- First gear of a servo's reduction, fixed on the motor shaft.
- Datum: top face of the motor's bearing boss, z up along the shaft.
- Shaft: 1.5 mm, plain, ends at z 1.8.
- Drives a 53-tooth wheel: module 0.3, 20° pressure angle, profile shift -0.35, between z 0.8 and 1.6, at 9.45 mm centres. The ratio is 5.3.
- It turns in a pocket 4.2 mm across with its roof at z 2.3.
- 14,500 rpm free; 1.6 mN m at stall, often reversed.
- Greased, -10 to 60 °C. 50,000 a year.

A ratio of 5.3 against 53 teeth means ten teeth, and 0.3 × (10 + 53) / 2 gives the 9.45 mm centres. The load is tiny: 1.6 mN m on a 1.5 mm pitch radius is about 1 N. Free-cutting brass is ample for that, and it turns and hobs quickly from bar.

The teeth are shifted out by 0.35 to match the wheel. This thickens their roots and leaves 0.49 mm of metal round the bore. The tip circle comes to 3.8 mm, which clears the pocket by 0.2 mm a side.

The pinion is 1.6 mm long, from z 0.2 to 1.8. That is twice the wheel's face, so the mesh stays full if the pinion is pressed on a little high or low. The bore is 0.015 mm under the shaft, and the press fit has only about 2 N to hold at the shaft's surface.

The part in CadQuery (millimetres):

```python
"""Motor pinion. Here z = 0 is its lower end, which sits at z 0.2 in the brief."""

import math
import cadquery as cq

STAGES = [(0.3, 10, 53), (0.3, 12, 48), (0.3, 12, 48), (0.4, 13, 42)]
PRESSURE_ANGLE, SHIFT = 20, 0.35  # pinions are shifted out, wheels in
PINION_BACKLASH = 0.02
SHAFT_PRESS = 0.015
MOTOR_PINION_L = 1.6
MOTOR_SHAFT_D = 1.5


def level(z):
    return cq.Workplane("XY", origin=(0, 0, z))


def tip_d(module, teeth, shift):
    return module * (teeth + 2 + 2 * shift)


def polar(r, a):
    return (r * math.cos(a), r * math.sin(a))


def involute_outline(z, module, teeth, shift, backlash):
    """Involute teeth at height z, with one tooth on +x."""
    angle = math.radians(PRESSURE_ANGLE)
    pitch_r = module * teeth / 2
    base_r = pitch_r * math.cos(angle)
    tip_r = tip_d(module, teeth, shift) / 2
    root_r = pitch_r - module * (1.25 - shift)
    thickness = module * (math.pi / 2 + 2 * shift * math.tan(angle)) - backlash

    def half_tooth(r):
        roll = math.acos(min(base_r / r, 1))
        return thickness / (2 * pitch_r) + (math.tan(angle) - angle) - (math.tan(roll) - roll)

    start_r = max(base_r, root_r)
    middle_r = start_r + 0.4 * (tip_r - start_r)
    step = 2 * math.pi / teeth
    outline = level(z).moveTo(*polar(root_r, -half_tooth(root_r)))
    for k in range(teeth):
        a = k * step
        if root_r < start_r:
            outline = outline.lineTo(*polar(start_r, a - half_tooth(start_r)))
        outline = (
            outline
            .threePointArc(polar(middle_r, a - half_tooth(middle_r)), polar(tip_r, a - half_tooth(tip_r)))
            .threePointArc(polar(tip_r, a), polar(tip_r, a + half_tooth(tip_r)))
            .threePointArc(polar(middle_r, a + half_tooth(middle_r)), polar(start_r, a + half_tooth(start_r)))
        )
        if root_r < start_r:
            outline = outline.lineTo(*polar(root_r, a + half_tooth(root_r)))
        outline = outline.threePointArc(polar(root_r, a + step / 2), polar(root_r, a + step - half_tooth(root_r)))
    return outline.close()


def pinion_outline(stage, z=0.0):
    return involute_outline(z, STAGES[stage][0], STAGES[stage][1], SHIFT, PINION_BACKLASH)


pinion = (
    pinion_outline(0)
    .extrude(MOTOR_PINION_L)
    .faces(">Z")
    .workplane(origin=(0, 0, MOTOR_PINION_L))
    .hole(MOTOR_SHAFT_D - SHAFT_PRESS)
)

result = pinion
```
